At the back of an industrial robot's base, a steel plate with two cable sockets closes a cast box full of wiring. This part keeps dust and splashes out of the joint. Sizes in mm, from the plate's centre.

- Plate: 196 wide, 113 high, 4 thick, corner radius 5.
- Four M5 screws on 178 × 95 pass through the joint.
- The box's opening is a cross: 186 × 77 joined with 158 × 101. The metal left in its corners holds the screws.
- The socket tails pass through between −39 and 63 across, and ±32 in height.
- Plate and box stand 1.2 apart when the screws are set.
- Indoors, 5 to 40 °C, some oil and grease; opened whenever the wiring is renewed.
- 300 a year.

Soft closed-cell nitrile sponge 2 mm thick, squeezed to the 1.2 mm gap, is compressed by 40% at the screws. Nitrile stands the oil and grease. The shape is flat, so one die cuts outline, window and holes in a stroke.

The outline follows the plate. The window is a plain 158 × 101 mm rectangle instead of the box's cross. This leaves strips 19 mm wide at the sides, which hold the screw holes with 3.7 mm of sponge or more all round them. The strips above and below are 6 mm wide and lie wholly on the box's edge. Both socket tails pass well inside the window. The holes are 10.5 mm. In each, a zinc-plated steel ring round the screw, 10 mm across, 5.5 mm in the bore and 1.2 mm thick, holds the gap and places the gasket. The four rings are a separate item, which must still be added to the parts list, and go on the screws before the gasket. Sponge takes a set in time, so a new gasket goes in whenever the plate has been off.

Solid rubber 1.5 mm thick wouldn't seal the middle of the long edges. It needs at least 1 N/mm² for a squeeze of 20%, which is 6 N on each millimetre of a 6 mm strip. Between screws 178 mm apart, that would bow the 24.5 mm of plate above the socket openings by nearly 3 mm, ten times the 0.3 mm squeeze. At about 0.1 N/mm² the sponge bows the plate by less than 0.3 mm, and stays squeezed by a quarter or more all along.

CAD program (build123d, mm):

```python
"""Plate gasket."""

import math
from typing import NamedTuple
from build123d import *

def on_x(x, y=0, z=0, way=1):
    return Plane((x, y, z), x_dir=(0, 1, 0), z_dir=(way, 0, 0))


def on_z(z, x=0, y=0, way=1):
    return Plane((x, y, z), x_dir=(1, 0, 0), z_dir=(0, 0, way))


def square(u, v):
    return ((u / 2, v / 2), (-u / 2, v / 2), (-u / 2, -v / 2), (u / 2, -v / 2))


class Holes(NamedTuple):
    """A pattern of like holes in a face, whose normal points out of the metal."""
    face: Plane
    at: tuple
    d: float
    depth: float
    kind: str = "drill"  # drill, tap or ream
    through: bool = True
    sink: tuple = (0, 0)  # counterbore: diameter, depth
    fine: float = 0  # pitch, if not coarse

    @property
    def pitch(self):
        return self.fine or PITCH[self.d]

    @property
    def drill_d(self):
        return self.d - self.pitch if self.kind == "tap" else round(self.d) - (0.2 if self.d < 13 else 0.5) if self.kind == "ream" else self.d

    @property
    def drill_depth(self):
        return self.depth + (3 * self.pitch if self.kind == "tap" else 1.5 if self.kind == "ream" else 0)


def taps(face, at, d, depth, through=False, fine=0):
    return Holes(face, at, d, depth, "tap", through, fine=fine)


PITCH = {3: 0.5, 4: 0.7, 5: 0.8, 6: 1, 8: 1.25, 10: 1.5, 12: 1.75, 16: 2, 20: 2.5}
DRILL_POINT = 140
PLATE_GASKET_T = 2  # sponge, as cut; the spacer rings hold it at 1.2
RING_HOLE_D = 10.5  # passes the spacer ring round each screw, 10 across
BOX_X, BOX_W, BOX_Z, BOX_WALL = -327, 198, (4, 121), 6
BOX_MID = sum(BOX_Z) / 2
BOX_POST = 18
PLATE_TAPS = taps(on_x(BOX_X, 0, BOX_MID, -1), square(178, 95), 5, 12)
PLATE = (196, 113)
BOARD_X = -281
BOARD_BOLTS = square(50, 100)
BOARD_TAPS = taps(on_z(BOX_Z[1], BOARD_X), BOARD_BOLTS, 3, 8, True)
BOX_ROOM = (BOX_W - 2 * BOX_WALL, BOX_Z[1] - BOX_Z[0] - 2 * BOARD_TAPS.depth)
PLATE_WINDOW = (BOX_ROOM[0] + 8 - 2 * BOX_POST, BOX_ROOM[1], 3)
PLATE_R = 5
PLATE_GASKET_HOLES = Holes(on_z(PLATE_GASKET_T), PLATE_TAPS.at, RING_HOLE_D, PLATE_GASKET_T)


def outline(*corners):
    """A closed sketch through corners (u, v) or (u, v, fillet radius)."""
    points = [tuple(corner[:2]) for corner in corners]
    if sum(a[0] * b[1] - a[1] * b[0] for a, b in zip(points, points[1:] + points[:1])) < 0:
        points.reverse()
    with BuildSketch() as sketch:
        Polygon(*points, align=None)
        for u, v, radius in (corner for corner in corners if len(corner) == 3 and corner[2]):
            fillet(sketch.vertices().sort_by_distance((u, v, 0))[0], radius)
    return sketch.sketch


def panel(u0, u1, v0, v1, radius=0):
    return outline((u0, v0, radius), (u1, v0, radius), (u1, v1, radius), (u0, v1, radius))


def centred(w, h, radius=0, at=(0, 0)):
    return panel(at[0] - w / 2, at[0] + w / 2, at[1] - h / 2, at[1] + h / 2, radius)


def spin(plane, corners, mode=Mode.ADD):
    """Revolves corners (radius, height, fillet) about the plane's normal."""
    section = Plane(plane.origin, x_dir=plane.x_dir, z_dir=-plane.y_dir)
    revolve(section * outline(*corners), Axis(plane.origin, plane.z_dir), mode=mode)


def hole_cutter(holes):
    r, (sink_d, sink_depth) = holes.d / 2, holes.sink
    corners = [(0, 1), (sink_d / 2, 1), (sink_d / 2, -sink_depth), (r, -sink_depth)] if sink_d else [(0, 1), (r, 1)]
    if holes.through:
        corners += [(r, -holes.depth - 0.5), (0, -holes.depth - 0.5)]
    else:
        core = holes.drill_d / 2
        point = core / math.tan(math.radians(DRILL_POINT / 2))
        corners += dict.fromkeys([(r, -holes.depth), (core, -holes.depth), (core, -holes.drill_depth), (0, -holes.drill_depth - point)])
    with BuildPart() as cutter:
        spin(Plane.XY, corners)
    return cutter.part


def drill(*patterns):
    for holes in patterns:
        cutter = hole_cutter(holes)
        with Locations(*(holes.face.location * Pos(u, v) for u, v in holes.at)):
            add(cutter, mode=Mode.SUBTRACT)


def gasket(outside, window, thickness, *holes):
    with BuildPart() as part:
        extrude(centred(*outside), thickness)
        extrude(centred(*window), thickness, mode=Mode.SUBTRACT)
        drill(*holes)
    return part.part


result = gasket((*PLATE, PLATE_R), PLATE_WINDOW, PLATE_GASKET_T, PLATE_GASKET_HOLES)
```
